This stem turns the ball of a 40 bar valve from an actuator above it. Heights in mm above the ball's centre.
- Ball: slot 13 wide, floor at 40, top at 48. The ball must be free to shift 0.5 to either side across the slot.
- Body: bore 25 from 65 up. The stem is fitted from inside and must never be blown out.
- Thrust washer: underside at 55.5, 34 across, with a sleeve of 24.8 bore up to 64.5.
- O-ring 20.5 × 2.5 at 74; packing of 24.7 bore from 83 to 93; gland of 25.5 bore up to 117.4.
- Actuator: socket 17 square with R1 corners, from 123 to 140.
- Torque 58 Nm in work, 150 Nm if the ball jams. If it breaks, it must break outside the seals.
- Water, oil or air up to 100 °C; 3,000 a year.

Blow-out decides the shape: a 33 collar under a 25 bore can't leave upward. Pressure lifts the stem with 4 × π/4 × 25² = 2 kN, which the collar passes to the thrust washer.

I turn it from cold-drawn 316 bar, with a proof stress of about 350 MPa, and mill the flats. The shank is 24.7, to run in the sleeve and the packing. Below the collar a tang 12 thick reaches down to 40.5, which leaves the ball its 0.5 on either side. The O-ring groove has a 21 floor, so the ring is squeezed from 2.5 to 2.

The top is 16.9 square, with its corners turned to 22 to clear the socket's radii, and ends at 138. At 150 Nm the square sees 150,000 / (0.208 × 16.9³) = 149 MPa of shear and the groove 82. The tang, also inside the seals, has faces 30.7 wide and sees 150,000 / (0.259 × 30.7 × 12²) = 131 MPa. The square is therefore the weakest section, and it lies above the seals.

The part in build123d (millimetres):

```python
"""Stem."""

from build123d import *

SLOT_FLOOR = 40
TANG_W = 12
PAD_TOP = 120
SQUARE = 17
SQUARE_CORNERS = 22
STEM_D, STEM_PLAY, COLLAR_D, COLLAR_Z, COLLAR_TOP, STEM_SEAL_Z, STEM_TOP = 25, 0.3, 33, 50, 55.5, 74, 138
CUT = Mode.SUBTRACT


def figure(points):
    """A face through corners (u, v) or (u, v, radius)."""
    with BuildSketch() as s:
        with BuildLine():
            Polyline([p[:2] for p in points], close=True)
        make_face()
        for r in {p[2] for p in points if len(p) == 3}:
            fillet([s.vertices().sort_by_distance((*p[:2], 0))[0] for p in points if p[2:] == (r,)], r)
    face = s.face()
    return face if face.normal_at().Z > 0 else -face


def turned(points, plane=Plane.XY, mode=Mode.ADD):
    """Feature: a half section (r, z) revolved about the plane's z."""
    section = Plane(plane.origin, plane.x_dir, -plane.y_dir).location * figure(points)
    revolve(section, Axis(plane.origin, plane.z_dir), mode=mode)


def prism(shape, z0, z1, plane=Plane.XY, mode=Mode.ADD, draft=0):
    """Feature: a sketch extruded from z0 to z1, narrowing by the draft."""
    for face in shape.faces():
        solid = extrude(face if face.normal_at().Z > 0 else -face, abs(z1 - z0), taper=draft, mode=Mode.PRIVATE)
        add(plane.offset(z0).location * (solid if z1 > z0 else solid.mirror(Plane.XY)), mode=mode)


def block(u0, u1, v0, v1, z0, z1, r=0, plane=Plane.XY, mode=Mode.ADD, draft=0):
    corners = [(u0, v0), (u1, v0), (u1, v1), (u0, v1)]
    prism(figure([(*c, r) for c in corners] if r else corners), z0, z1, plane, mode, draft)


def flats(af, z0, z1, angles=(0, 180)):
    for a in angles:
        block(af / 2, 30, -30, 30, z0, z1, plane=Plane.XY.rotated((0, 0, a)), mode=CUT)


def groove(floor_d, z0, width, plane=Plane.XY):
    turned([(floor_d / 2, z0), (floor_d / 2 + 6, z0), (floor_d / 2 + 6, z0 + width), (floor_d / 2, z0 + width)], plane, CUT)


SHANK_D = STEM_D - STEM_PLAY
STEM_SECTION = [(0, SLOT_FLOOR + 0.5), (COLLAR_D / 2, SLOT_FLOOR + 0.5), (COLLAR_D / 2, COLLAR_TOP), (SHANK_D / 2, COLLAR_TOP), (SHANK_D / 2, PAD_TOP - 2), (SQUARE_CORNERS / 2, PAD_TOP + 0.5),
                (SQUARE_CORNERS / 2, STEM_TOP - 1), (SQUARE_CORNERS / 2 - 1, STEM_TOP), (0, STEM_TOP)]
STEM_GROOVE = (STEM_D - 4, STEM_SEAL_Z - 1.7, 3.4)

with BuildPart() as p:
    turned(STEM_SECTION)
    groove(*STEM_GROOVE)
    flats(TANG_W, SLOT_FLOOR, COLLAR_Z)
    flats(SQUARE - 0.1, PAD_TOP + 1, STEM_TOP, range(0, 360, 90))

result = p.part
```
